- Top half of a slide-in lithium battery pack for a drone; never opened after assembly.
- Datum: centre line, y = 0 at the pack's front, z = 0 at the joint with the lower half.
- Lower half: 36 mm wide, about 101 mm long, with a slightly bowed rear end. Its wall is 1.1 mm thick and flat at the joint. Four tongues, 1.2 mm high, rise inside this half's side walls and locate it: outer faces at x = ±16.86, y = 25 to 37 and 77 to 89. A bulkhead just ahead of the cells ends at z = 0.
- Contents: two stacked pouch cells, 32 mm wide, from y = 19.2 to 97.2, top at z = 23.9. Leave at least 1.5 mm above them for swelling. A temperature sensor 0.6 mm thick lies on the upper cell, within that room.
- The cells weigh 116 g and must not slide forward onto the circuit board in a knock. Four 2.6 mm leads pass from them to the board within x = ±8.5.
- Front openings: power plug, x = ±6, up to z = 2.7; Micro-USB socket centred on x = 11.3, 8 mm wide, up to z = 1.1.
- The aircraft's bay has its roof at z = 27. There it is 36.6 mm wide at the mouth, but only 36.0 mm between two fences that stand beside the pack from about y = 20 to 65. At z = 0 the fences are 36.5 mm apart.
- Must not feed a fire. 50,000 a year.

A lithium pack calls for a flame-retardant case, so the material is PC-ABS rated V0. The grade must hold that rating at 1 mm, since the walls are 1.1 mm thick and the ribs 1.0 mm at their tips; many grades reach V0 only at 1.5 mm. It is tough and welds well. Since nobody opens the pack, I weld the halves by ultrasound and save screws and their bosses. Two flat joint faces would give the ultrasound no edge to melt, and a sound weld couldn't be counted on. So this half has a ridge along the middle of its joint face, 0.4 mm high with a 60° point, broken only at the openings. It melts into a film less than 0.1 mm thick.

Height is tight: the cells end at z = 23.9 and the bay at 27. With a 1.1 mm roof whose top is at 26.7, there is 1.7 mm for swelling inside (1.1 mm over the sensor) and 0.3 mm to slide outside, of which the weld's film takes up to 0.1 mm. The upper edges are rounded 1.2 mm, which helps the pack into the bay. The sides lean in by 0.6°, from 36 mm at the joint to 35.4 mm at the top, so at least 0.25 mm stays free between each side and its fence.

Two walls stand just ahead of the cells, one on each side, and slanting ribs brace them against the side walls. They start 9.5 mm from the centre line, so the four leads pass between them.

Plug and USB openings are notches in the joint edge, formed without slides. The gate is at the front end, where its scar does not rub in the bay.

CAD program (CadQuery, mm):

```python
"""Upper case. The origin is on the centre line, 11 mm behind the pack's front and 26.5 mm below the joint."""

import math
import cadquery as cq

RIB = 1.0  # at its tip
RIB_DRAFT = 0.6
BOARD = 1.0  # thickness of every circuit board
CASE_SEAM = 26.5
CASE_TOP = 53.2
CASE_WALL = 1.1
RIDGE_H = 0.4  # ridge that melts in welding
RIDGE_TIP = 0.02  # width of its point
CASE_PLAN = [(18, -11, 2), (18, 88, 2), (0, 91.6, 55)]
CELL_SIZE = (32, 78, 13)
CELL_Y = 47.2
CELL_FRONT = CELL_Y - CELL_SIZE[1] / 2
PACK_BOARD_AT = (0, -1.4, 23.6)
PLUG_SIZE = (12, 7, 4.6)
USB_X = 11.3


def both(half):
    """A whole outline from its port half."""
    return [*half, *[(-c[0], *c[1:]) for c in reversed(half) if c[0]]]


def slope(height, degrees):
    return abs(height) * math.tan(math.radians(degrees))


def outline(corners, inset=0.0, z=0.0):
    """The closed wire through corners at height z, moved inward by inset."""
    points = [cq.Vector(c[0], c[1], z) for c in corners]
    hand = math.copysign(1, sum(a.cross(b).z for a, b in zip(points, points[1:] + points[:1])))
    bends = []
    for k, point in enumerate(points):
        come, go = (point - points[k - 1]).normalized(), (points[(k + 1) % len(points)] - point).normalized()
        point = point + cq.Vector(-come.y - go.y, come.x + go.x, 0) * (hand * inset / (1 + come.dot(go)))
        if len(corners[k]) > 2 and corners[k][2]:
            radius = max(corners[k][2] - inset * math.copysign(1, hand * come.cross(go).z), 0.25)
            half = come.getAngle(go) / 2
            reach = radius * math.tan(half)
            bends.append((point - come * reach, point + (go - come).normalized() * (radius / math.cos(half) - radius), point + go * reach))
        else:
            bends.append((point,))
    edges = []
    for bend, following in zip(bends, bends[1:] + bends[:1]):
        if len(bend) > 1:
            edges.append(cq.Edge.makeThreePointArc(*bend))
        edges.append(cq.Edge.makeLine(bend[-1], following[0]))
    return cq.Wire.assembleEdges(edges)


def prism(corners, z0, z1, draft, inset=0.0):
    """The outline holds at z0 and narrows by draft toward z1."""
    wires = [outline(corners, inset, z0), outline(corners, inset + slope(z1 - z0, draft), z1)]
    return cq.Workplane(obj=cq.Solid.makeLoft(wires, True))


def rib(a, b, tip, root, thick=RIB, draft=RIB_DRAFT):
    """A drafted rib from a to b, of that size at its tip."""
    a, b = cq.Vector(a[0], a[1], 0), cq.Vector(b[0], b[1], 0)
    side = cq.Vector(a.y - b.y, b.x - a.x, 0).normalized() * (thick / 2)
    return prism([(p.x, p.y) for p in (a - side, b - side, b + side, a + side)], tip, root, -draft)


def case_room(inset=CASE_WALL):
    return prism(both(CASE_PLAN), CASE_SEAM - 1, CASE_TOP - inset, RIB_DRAFT, inset)


def case_ports():
    """Openings for the blade plug and the Micro-USB B socket."""
    plug_z = PACK_BOARD_AT[2] + BOARD
    plug = (
        cq.Workplane("XY")
        .box(PLUG_SIZE[0] + 0.2, 3.8, PLUG_SIZE[2] + 0.2, centered=(True, False, False))
        .translate((0, -13, plug_z - 0.1))
    )
    usb = (
        cq.Workplane("XY")
        .box(8, 3.8, 3.2, centered=(True, False, False))
        .translate((USB_X, -13, plug_z - 0.2))
    )
    return plug.union(usb)


def cell_stop(x0, x1, tip, root):
    """A wall ahead of the cells."""
    return rib((x0, CELL_FRONT - 0.85), (x1, CELL_FRONT - 0.85), tip, root)


def weld_ridge():
    """A ridge of 60 degrees along the middle of the joint face, for the ultrasound to melt."""
    middle, half = CASE_WALL / 2, RIDGE_TIP / 2 + slope(RIDGE_H, 30)
    outside = prism(both(CASE_PLAN), CASE_SEAM, CASE_SEAM - RIDGE_H, 30, middle - half)
    return outside.cut(prism(both(CASE_PLAN), CASE_SEAM, CASE_SEAM - RIDGE_H, -30, middle + half))


case = (
    prism(both(CASE_PLAN), CASE_SEAM, CASE_TOP, RIB_DRAFT)
    .faces(">Z")
    .edges()
    .fillet(1.2)
    .union(weld_ridge())  # the openings then break it
    .cut(case_room())
    .cut(case_ports())
)

# the cells' front stops, braced from the side walls
stops = (
    cell_stop(9.5, 18, CASE_SEAM + 0.1, CASE_TOP - 0.6)
    .union(rib((10.2, CELL_FRONT - 1.2), (18, -1), CASE_SEAM + 3, CASE_TOP - 0.6))
    .intersect(case_room(0.6))
)

result = case.union(stops).union(stops.mirror("YZ"))
```
